An underwater vehicle needs a left-handed propeller for its ducted thrusters. It must push about equally well both ways.

Measure along the axis from the rotor's outer face, positive outward. The rotor is 35 mm across and reaches back to −25. A fixed motor base, 40 mm across, begins at −27. The duct's throat is 77 mm, narrowest at −15.5. The rotor's face is 5 mm thick and has four 3.2 mm holes right through it at radius 10, a quarter turn apart; two of them must stay open to the water outside. An M4 stud on the axis reaches to 12.5, and its nut needs 5.5 mm of thread.

Torque peaks at 0.5 N m, with some 40 N of thrust at 3,600 rpm. Weed and sand get in. We need three a vehicle, 300 a year.

Twisted blades at 300 a year call for moulding. PBT-GF30 is stiff and takes up little water.

The hub is a cup, 40 mm across, that fits over the rotor and continues the line of the base, with 1 mm between them. Two 3 mm pegs enter the rotor and take 0.5 / 0.020 = 25 N each. Two 4 mm vents in the crown open the space over the free holes, so no air stays trapped. The crown is 7 mm high, which leaves the nut its thread.

Three blades of 75 mm diameter and 75 mm pitch leave 1 mm to the throat. Their section is the same on both faces and at both edges, so it works in reverse. They are about 3.3 mm thick at the hub and 2.3 mm at the tip, with 0.8 mm edges that fill in the mould.

Seen along the axis the blades do not overlap, so the mould opens straight. Under each blade the hub's draft is reversed, because the other mould half forms it there.

CAD program (build123d, mm):

```python
"""Left propeller. z runs outward along the axis; the rotor's outer face, from which the brief measures, is at z = 38."""

import math
from functools import cache
from build123d import *

DUCT_L = 45
PROP_D = 75
PROP_PITCH = 75
BLADES = 3
BLADE = [(14, 25, 3.6), (22, 28, 3.2), (30, 33, 2.8), (39, 34, 2.2)]  # radius, chord and thickness
HUB_D, HUB_Z, HUB_TOP, BLADE_Z, WALL = 40, 12, 45, 25, 2.2
RING_D = 35
DISC_Z = 33
DISC_T = 5
PEG_R = 10
PEG_D = 3
SHAFT_M = 4
VENT_R = 8
VENT_D = 4
UP, DOWN = (Align.CENTER, Align.CENTER, Align.MIN), (Align.CENTER, Align.CENTER, Align.MAX)
X = Vector(1, 0, 0)
Y = Vector(0, 1, 0)
SIDES = (-1, 1)


def outline(*corners):
    """A flat outline through (x, y); a third number rounds that corner, or chamfers it if negative."""
    with BuildSketch() as sketch:
        Polygon(*[c[:2] for c in corners], align=None)
        for x, y, size in (c for c in corners if len(c) > 2):
            corner = sketch.vertices().sort_by_distance((x, y, 0))[0]
            fillet(corner, size) if size > 0 else chamfer(corner, -size)
    return sketch.sketch


def section(*corners):
    """The half section of a round piece, through (diameter, z)."""
    return Plane.XZ * outline(*[(c[0] / 2, *c[1:]) for c in corners])


def bore(d, depth):
    Cylinder(d / 2, depth, align=DOWN, mode=Mode.SUBTRACT)


def blade_planes():
    """Each station of a blade: its plane, the way from its middle to the leading edge, and to its crown."""
    for r, chord, thick in BLADE:
        lean = math.degrees(math.atan(PROP_PITCH / (math.tau * r)))
        yield Plane((r, 0, BLADE_Z), x_dir=Y, z_dir=X), (X * chord / 2).rotate(Axis.Z, lean), (Y * thick / 2).rotate(Axis.Z, lean)


def under_blade():
    """All that lies below a blade's middle surface, with draft at both edges."""
    with BuildPart() as room:
        for plane, lead, _ in blade_planes():
            with BuildSketch(plane):
                edge = lead * 1.06
                Polygon((-edge.X - 1, -BLADE_Z), (edge.X + 2, -BLADE_Z), edge, -edge, align=None)
        loft()
    return room.part


@cache
def make_right_propeller():
    """The hub fits over the rotor; two pegs take the torque, and two vents open its crown."""
    seat, land = DISC_Z + DISC_T, Y * 0.4
    with BuildPart() as blade:
        for plane, lead, crown in blade_planes():
            with BuildSketch(plane):
                with BuildLine():
                    ThreePointArc(-lead - land, -crown, lead - land)
                    Line(lead - land, lead + land)
                    ThreePointArc(lead + land, crown, land - lead)
                    Line(land - lead, -lead - land)
                make_face()
        loft()
        Cylinder(PROP_D / 2, DUCT_L, align=UP, mode=Mode.INTERSECT)
        Cylinder(HUB_D / 2 - 1.5, DUCT_L, align=UP, mode=Mode.SUBTRACT)
    with BuildPart() as relief:  # under a blade the hub is drafted the other way
        add(under_blade())
        Cone(HUB_D / 2 - 1.05, HUB_D / 2 - 0.25, DUCT_L, align=UP, mode=Mode.SUBTRACT)
    with BuildPart() as propeller:
        revolve(section((HUB_D, HUB_Z), (HUB_D - 1, seat + 2, 4), (11, HUB_TOP), (SHAFT_M + 0.3, HUB_TOP), (SHAFT_M + 0.3, seat), (9.6, seat), (9.9, HUB_TOP - WALL, 0.8), (RING_D + 0.3, seat + 0.8, 0.8), (RING_D + 0.85, HUB_Z)), Axis.Z)
        with PolarLocations(0, BLADES):
            add(relief.part, mode=Mode.SUBTRACT)
            add(blade.part)
        with Locations(*[(s * PEG_R, 0, seat - 4) for s in SIDES]):
            Cone(PEG_D / 2 - 0.05, PEG_D / 2 + 0.05, 8, align=UP)
        with Locations(*[(0, s * VENT_R, HUB_TOP) for s in SIDES]):
            bore(VENT_D, HUB_TOP - seat)
    return propeller.part


with BuildPart() as propeller:
    add(mirror(make_right_propeller(), Plane.XZ, mode=Mode.PRIVATE))

result = propeller.part
```
